Fog forms where a ring of fast air meets a liquid jet. This part is the nozzle's removable front end and shapes that ring.

Datum: nozzle axis; z = 0 on the face of the tube that carries the part, forward positive.

- Tube: 20 mm across, M12 × 1 internal thread 9 mm deep, O-ring recessed in its face inside a 16 mm circle.
- Liquid tip, on a slim lance inside the tube: a land 7.47 mm across from z = −3 to 3, with two flats that let air pass; then a cone down to a jet 1.27 mm across, which ends at z = 9.3.
- The jet must be centred and stand just outside, so that air and liquid mix in the open.
- Air at 2 bar; no more than 11 L/min of free air is available.
- Cleaned often, by hand; wetted by dilute peroxide.
- 60 a year.

The air supply sizes the outlet. At 2 bar, air at the speed of sound passes about 35 L/min through each mm², and I take 0.8 for the edge losses. An outlet of 1.45 mm round the 1.27 mm jet leaves 0.385 mm², so 0.385 × 35 × 0.8 = 11 L/min.

That ring is only 0.09 mm wide, so centring matters most. A 7.5 mm guide bore fits the tip's land with 0.03 mm of play, which lets the jet move 0.015 mm off centre while it stays parallel. The tip can also tilt by 0.03 mm over the land's 6 mm. At the outlet, 9 mm from the land's middle, that makes 0.03 / 6 × 9 = 0.045 mm, so at worst the ring is 0.045 mm wide on one side and 0.135 mm on the other. It stays open all round, but the lance must stand straight on the tube's axis to keep it even. Thread, guide bore and outlet are cut in one chucking to keep them on one axis.

The front face is at z = 9, so the jet stands out by 0.3 mm. A 7 mm M12 × 1 stub with a relief lets the flat shoulder close on the O-ring. The 20 mm outside continues the tube and is what fingers grip. I use 316 stainless for the peroxide, turned and blackened.

The part in build123d (millimetres):

```python
"""Air cap. Unscrews for cleaning. The tip's jet stands through its outlet, so air and liquid meet outside and neither throttles the other:
at 2 bar the ring round the jet passes 11 L/min of free air, all that is available."""

import math
from build123d import *

POINT = math.tan(math.radians(20))  # depth of a 140 degree drill point, per mm of radius
LEAD = 0.5  # lead-in chamfer
NOZZLE_D = 20
AIR_CAP_L = 9
SLEEVE_THREAD = 12
AIR_CAP_STUB = 7
AIR_CAP_FLOOR = 2.3
GUIDE_D = 7.5
GUIDE_DRILL = 7.3
OUTLET = 1.45


def half_section(*points):
    """The face that is revolved about z, from corners (radius, height); a third number chamfers that corner."""
    outline = []
    for k, point in enumerate(points):
        here = Vector(point[:2])
        neighbours = [Vector(points[k - 1][:2]), Vector(points[(k + 1) % len(points)][:2])]
        outline += [here + (other - here).normalized() * point[2] for other in neighbours] if len(point) > 2 else [here]
    return Face(Wire.make_polygon([(p.X, 0, p.Y) for p in outline]))


def threaded_stub(length):
    """Corners of an M12 x 1 stub with its relief, under a shoulder of the nozzle's diameter on z = 0."""
    r = SLEEVE_THREAD / 2
    return (r, -length, 0.8), (r, -2), (r - 0.8, -2), (r - 0.8, 0), (NOZZLE_D / 2, 0, LEAD)


guide, drilled, floor = GUIDE_D / 2, GUIDE_DRILL / 2, AIR_CAP_L - AIR_CAP_FLOOR
with BuildPart() as air_cap:
    revolve(half_section((guide, -AIR_CAP_STUB, 0.4), *threaded_stub(AIR_CAP_STUB), (NOZZLE_D / 2, AIR_CAP_L, 2), (OUTLET / 2, AIR_CAP_L),
                         (OUTLET / 2, floor + (drilled - OUTLET / 2) * POINT), (drilled, floor), (drilled, floor - 1), (guide, floor - 1)), Axis.Z)

result = air_cap.part
```
